A bracket on the bed of a toy sewing machine carries the 4 mm crank shaft 57 mm above the bed and, below it, two idler gears on studs with 4 mm tails, at heights of 33.3 and 9.7 mm and set 2 and 4 mm toward the child. With x measured from the base's centre toward the crank, the gears' hubs end at x = 50.9, the handwheel's hub starts at 69.3, two 3 mm rivets hold the bracket at x = 61, 7.5 mm either side of the shaft's line, and a prop on the body, up to 13.6 mm across, reaches in from behind at x = 60. A child may push the grip with 20 N at x = 112; a 2.5 mm timing pin must pass 6.35 mm in front of the upper idler's axis, and the yearly need is 50,000.

The grip overhangs far past the bed fixing, so the crank shaft needs two bearings. One strip of 2 mm DC01, 26 mm wide, is bent into a foot, an upright, a bridge over the shaft and a short outer leg. That puts bearings at x = 52.1 and 68, and the outer one carries 20 × 59.9 / 15.9 = 75 N.

The upright is weakest across the upper idler's holes, where 26 − 4.1 − 2.6 = 19.3 mm of width remains. Without help from the prop, 20 N at the grip bends it with 1,200 N·mm; a section modulus of 12.9 mm³ makes that 93 MPa, below the sheet's yield.

Shaft and stud holes are all 4.1 mm. The timing hole is punched at 2.6 mm: at 2.5 mm it would leave the 2.5 mm pin no room, and the zinc narrows it further. The legs stand 13.9 mm apart, which admits the prop. The foot turns outward under the outer leg, with 3.1 mm rivet holes. A progressive die makes the piece; it is then zinc plated.

CAD program (CadQuery, mm):

```python
"""Gear bracket. x runs from the base's centre toward the crank, y from the shaft's line toward the back, and z up from the table, 36 mm below the bed's top."""

import cadquery as cq

BASE_L = 220
BED = 36
RIVET_HOLE = 3.1
GEAR_RIVETS = [(61, -7.5), (61, 7.5)]
AXIS_Z = 93
RUN_D = 4.1
TIMING_R, TIMING_D = 6.35, 2.5  # pins through gears and brackets hold needle and hook at the bottom of the stroke while the gears are meshed
NEEDLE_Y = -6
LOWER_Z = 22
GEARS = [(NEEDLE_Y * k / 3, AXIS_Z + (LOWER_Z - AXIS_Z) * k / 3) for k in range(4)]
BRACKET_T, BEND_R, UPRIGHT_X, OUTER_LEG_X, BRACKET_W = 2, 1.2, 52.1, 68, 26  # middles of the sheet
IDLER_BORE, PLAY = 5, 0.06  # the idler gears' bore, and its play on their studs
IDLER_STUD = (4, IDLER_BORE - PLAY, 7)


def bends(t):
    """The corners of the bent sheet as (x, z), at t outside its middle line."""
    return [(UPRIGHT_X - t, BED + BRACKET_T / 2 - t), (UPRIGHT_X - t, AXIS_Z + 9 + t), (OUTER_LEG_X + t, AXIS_Z + 9 + t)]


timing_hole = lambda y, z: ((y - TIMING_R, z), TIMING_D + 0.1)  # room for the pin and the zinc
OUTSIDE, INSIDE = bends(BRACKET_T / 2), bends(-BRACKET_T / 2)
GEAR_BRACKET = [(67, BED), *OUTSIDE,
                (OUTER_LEG_X + BRACKET_T / 2, AXIS_Z - 6.5), (OUTER_LEG_X - BRACKET_T / 2, AXIS_Z - 6.5),
                *reversed(INSIDE), (67, BED + BRACKET_T)]
UPRIGHT_HOLES = list(zip(GEARS, (RUN_D, IDLER_STUD[0] + 0.1, IDLER_STUD[0] + 0.1))) + [timing_hole(*GEARS[1])]

part = cq.Workplane("XZ").polyline(GEAR_BRACKET).close().extrude(BRACKET_W / 2, both=True)
for corners, radius in ((OUTSIDE, BEND_R + BRACKET_T), (INSIDE, BEND_R)):
    for x, z in corners:
        part = part.edges(cq.selectors.NearestToPointSelector((x, 0, z))).fillet(radius)

# round the corners of the sheet's two ends
part = part.edges("|X or |Z").filter(lambda edge: abs(edge.Length() - BRACKET_T) < 0.01).fillet(2)

for at, d in UPRIGHT_HOLES:
    part = part.cut(cq.Workplane("YZ").moveTo(*at).circle(d / 2).extrude(BASE_L))

rivet_holes = (
    cq.Workplane("XY", origin=(0, 0, BED))
    .pushPoints(GEAR_RIVETS)
    .circle(RIVET_HOLE / 2)
    .extrude(BRACKET_T)
)

result = part.cut(rivet_holes)
```
